- Carries everything that turns in a small 12 V motor. Datum: the motor's front face, positive forward.
- Bushings: bore 2.06, from +2 to -1.2 and from -28.4 to -31.6.
- Pressed on: gear pinion, bore 2.0, from +3.3 to +6; stop ring, bore 2.0, at about -2; plastic commutator hub, bore 2.02, from -20.7 to -28.
- Core: 11 mm of stacked sheets, bore 2.05, from -6.4 to -17.4. It slides on from one end and must then hold 30 mN m.
- A gear turns across the front end, 6.7 mm from the datum.
- The rear cap has a 3 mm hole, its outer face at -32.4. The pinion is pressed on once the motor is closed.
- Load: 12 N sideways at the pinion in a stall; up to 5,200 rpm.
- 200,000 a year.

One diameter serves all the plain seats. At 2.03 mm the shaft has 0.03 mm of play in the bushings and is 0.03 tight in the pinion and stop ring, so both ends are ground alike with no steps.

The core needs more grip but has to pass over a journal first. Its 2.05 mm bore slides over 2.03 and then bites on a straight knurl of 2.14 mm, as long as the core. The header rolls the knurl and squares the ends; hardening and grinding follow. Stainless 420 takes the hardness that porous bushings want from a shaft.

The pinion's 12 N, 2.6 mm from the bushing, gives 31 N mm, or 38 MPa.

It is 38.5 mm long. The front ends flush with the pinion, 0.7 mm from the passing gear. The rear stands 0.1 mm out of the cap, where an anvil can back it while the pinion goes on, so the bearings take none of that force.

The model, in OpenSCAD:

```openscad
// Rotor shaft. z = 0 lies in the can's front.

$fn = 96;

FIRM_PRESS = 0.03;
LEAD_IN = 0.3;
WASHER_T = 0.3;
END_PLAY = 0.1;
CAN_T = 1;
BOSS_H = 3;
ROTOR_BUSHING_L = 3.2;
FRONT_BUSHING_Z = BOSS_H - CAN_T - ROTOR_BUSHING_L;
TIGHT_BORE = 2;
ROTOR_SHAFT_D = TIGHT_BORE + FIRM_PRESS;
ROTOR_SHAFT_L = 38.5;
ROTOR_SHAFT_OUT = 6;
KNURL_D = 2.14;
STOP_L = 1.1;
STOP_GAP = 0.4;  // the stop ring is pressed on to suit the gauged can and cap, within the gap either way
SHEET_T = 0.5;
SHEETS = 22;
SLEEVE_H = 3.3;
CORE_L = SHEETS * SHEET_T;
STOP_Z = FRONT_BUSHING_Z - END_PLAY - WASHER_T - STOP_L;
CORE_TOP = STOP_Z - STOP_GAP - SLEEVE_H;
CORE_Z = CORE_TOP - CORE_L;

// The rotor shaft's two ground ends; the knurl for the core lies between them.
module shaft() {
    r = ROTOR_SHAFT_D / 2;
    knurl = KNURL_D / 2;
    rear = ROTOR_SHAFT_OUT - ROTOR_SHAFT_L;

    rotate_extrude()
        polygon([
            [0, rear],
            [r - LEAD_IN, rear],
            [r, rear + LEAD_IN],
            [r, CORE_Z - LEAD_IN],
            [knurl, CORE_Z],
            [knurl, CORE_TOP],
            [r, CORE_TOP + LEAD_IN],
            [r, ROTOR_SHAFT_OUT - LEAD_IN],
            [r - LEAD_IN, ROTOR_SHAFT_OUT],
            [0, ROTOR_SHAFT_OUT]
        ]);
}

shaft();
```
